- Job: catch the spring bolt that holds down the rear of a drone's top hatch.
- The bolt is 3 mm in diameter and slides aft. Its axis lies about 5 mm under the body's outer surface, on the centre line, and its tip reaches about 5 mm past the edge of the hatch opening.
- Below is a flat plywood bar that reaches 6 mm behind that edge. Above is the 1 mm body skin, gently curved. On the centre line its inner face is about 10.5 mm over the bar at that edge, and 9.4 mm where the bar ends.
- The bolt isn't parallel to the bar: going aft, its axis comes down toward the bar by about 8°.
- The skin has a glued seam on the centre line, directly above the bolt.
- The hatch is centred by other pieces, but may sit a millimetre to one side.
- Air suction at 80 km/h pulls up on the bolt with about 10 N.
- 60 a year, outdoors in sun.

The keeper fills the space between bar and skin, so it can be glued to both and needs no screws. It is 36 mm wide, which also ties the two body halves together across their seam. Its top follows the skin's curve, with 0.15 mm for glue.

The eye is 7 mm wide and 3.8 mm high. The width lets the bolt enter when the hatch sits to one side. The small height leaves the bolt only 0.4 mm of play above and below.

About 2 mm of material remains over the eye. With 10 N on a 7 mm span and at least 4 mm of bolt engaged, bending is 17.5 / 2.7 = 6.5 MPa.

I print it solid in ASA, standing with the bolt's direction upright. The eye then needs no support, and the bolt's pull lies within the layers rather than across them. The block is 8 mm long, so the bolt's tip stays inside.

The model, in CadQuery:

```python
"""Latch keeper.

x = 0 is the centre line and z = 0 the bar's upper face. y runs aft along the bar from the hatch's front end;
the rear edge of the hatch opening lies at y = 370.8.
"""

import math
import cadquery as cq

HULL_SKIN = 1.0
BOND = 0.15  # glue line
SEAM = 0.8  # gap round hatches and control surfaces
HULL = [
    (-463, 0, 156, 156, 2.3),
    (-440, 49, 127, 185, 2.3),
    (-390, 77, 113, 212, 2.3),
    (-300, 97, 99, 249, 2.3),
    (-200, 103, 89, 273, 2.3),
    (-100, 103, 82, 286, 2.3),
    (0, 100, 79, 293, 2.3),
    (100, 96, 82, 292, 2.3),
    (200, 90, 92, 284, 2.3),
    (320, 78, 116, 274, 2.3),
    (450, 62, 147, 267, 2.3),
    (600, 43, 184, 263, 2.25),
    (720, 33, 202, 263, 2.1),
    (790, 27, 211.5, 264.5, 2.0),
    (848, 25, 215, 265, 2.0),
    (900, 25, 215, 265, 2.0),
]
NOSE_Y = HULL[0][0]
HATCH_FRONT, HATCH_SLOPE, HATCH_LENGTH = (-391, 197), 13, 370
LATCH_Y = -60
BOLT_D, BOLT_DEPTH, KEEPER = 3, 4.2, (36, 8)  # the latch's bolt under the skin, and its keeper


def sin(degrees):
    return math.sin(math.radians(degrees))


def cos(degrees):
    return math.cos(math.radians(degrees))


HATCH = cq.Location((0, *HATCH_FRONT), (1, 0, 0), HATCH_SLOPE)


def between(rows, at):
    """The row at this value of the first column, on a smooth curve through the rows."""
    k = min(max(sum(row[0] <= at for row in rows) - 1, 0), len(rows) - 2)

    def rate(i, column):
        if i in (0, len(rows) - 1):
            a, b = (rows[0], rows[1]) if i == 0 else (rows[-2], rows[-1])
            return (b[column] - a[column]) / (b[0] - a[0])
        a, b, c = rows[i - 1:i + 2]
        before, after = b[0] - a[0], c[0] - b[0]
        return ((b[column] - a[column]) / before * after + (c[column] - b[column]) / after * before) / (before + after)

    step = rows[k + 1][0] - rows[k][0]
    t = (at - rows[k][0]) / step
    return [(1 + 2 * t) * (1 - t) ** 2 * rows[k][c] + t * t * (3 - 2 * t) * rows[k + 1][c] + step * t * (1 - t) * ((1 - t) * rate(k, c) - t * rate(k + 1,
        c)) for c in range(1, len(rows[0]))]


def hull_rows(inset):
    """The hull's rows, moved inward; they run by the root of the distance from the nose, which rounds it."""
    rows = [(0, *HULL[0][1:])]
    for y, *sizes, full in HULL[1:]:
        if inset:
            slopes = [(b - a) / 2 for a, b in zip(hull_size(y - 1), hull_size(y + 1))]
            sizes = [size + way * inset * math.hypot(1, slope) for size, way, slope in zip(sizes, (-1, 1, -1), slopes)]
        rows.append((math.sqrt(y - NOSE_Y - inset), *sizes, full))
    return rows


def hull_size(y, inset=0):
    return between(hull_rows(inset), math.sqrt(y - NOSE_Y - inset))


def hull_z(x, y, inset=0):
    """Height of the hull's back."""
    half, z0, z1, full = hull_size(y, inset)
    return (z0 + z1) / 2 + (z1 - z0) / 2 * (1 - abs(x / half) ** full) ** (1 / full)


def on_hull(x, y, inset=0):
    """A place on the back, with z along the outward normal and y lengthwise."""
    across = cq.Vector(1, 0, hull_z(x + 0.5, y, inset) - hull_z(x - 0.5, y, inset))
    along = cq.Vector(0, 1, hull_z(x, y + 0.5, inset) - hull_z(x, y - 0.5, inset))
    normal = across.cross(along)
    return cq.Location(cq.Plane((x, y, hull_z(x, y, inset)), along.cross(normal), normal))


def oval(half, z0, z1, full, angle):
    reach = (abs(cos(angle)) ** full + abs(sin(angle)) ** full) ** (-1 / full)
    return half * reach * cos(angle), (z0 + z1) / 2 + (z1 - z0) / 2 * reach * sin(angle)


def hull_stations(y0, y1, inset=0, crowd=15):
    """Where the hull's sections stand: they crowd toward the nose."""
    first, last = ((math.sqrt(max(y - NOSE_Y - inset, 0.04)) + crowd) ** 2 for y in (y0, y1))
    return [NOSE_Y + inset + (math.sqrt(station) - crowd) ** 2 for station in steps(first, last, max(round((last - first) / 52), 2))]


def hull(y0, y1, inset=0, start=0, sweep=180):
    """The hull from y0 to y1, over a sector that a flat face closes."""
    wires = []
    for y in hull_stations(y0, y1, inset):
        size = hull_size(y, inset)
        points = [cq.Vector(x, y, z) for x, z in (oval(*size, start + sweep * i / 16) for i in range(17))]
        curve = cq.Edge.makeSpline(points, parameters=list(range(len(points))))
        wires.append(cq.Wire.assembleEdges([curve, cq.Edge.makeLine(points[-1], points[0])]))
    return cq.Solid.makeLoft(wires)


def steps(a, b, count):
    return [a + (b - a) * k / count for k in range(count + 1)]


LATCH_AT = on_hull(0, LATCH_Y, HULL_SKIN + 0.1)

front = HATCH_LENGTH + SEAM + 0.2
eye = HATCH.inverse * LATCH_AT * cq.Location((0, 0, -BOLT_DEPTH), (1, 0, 0), -90)
under_skin = hull(LATCH_Y, LATCH_Y + 70, HULL_SKIN + BOND).moved(HATCH.inverse)
bolt_slot = cq.Workplane(cq.Plane(eye)).slot2D(BOLT_D + 4, BOLT_D + 0.8).extrude(50)

result = (
    cq.Workplane("XY", origin=(0, front, 0.1))
    .box(*KEEPER, 30 - 0.1, centered=(True, False, False))
    .intersect(cq.Workplane(obj=under_skin))
    .cut(bolt_slot)
)
```
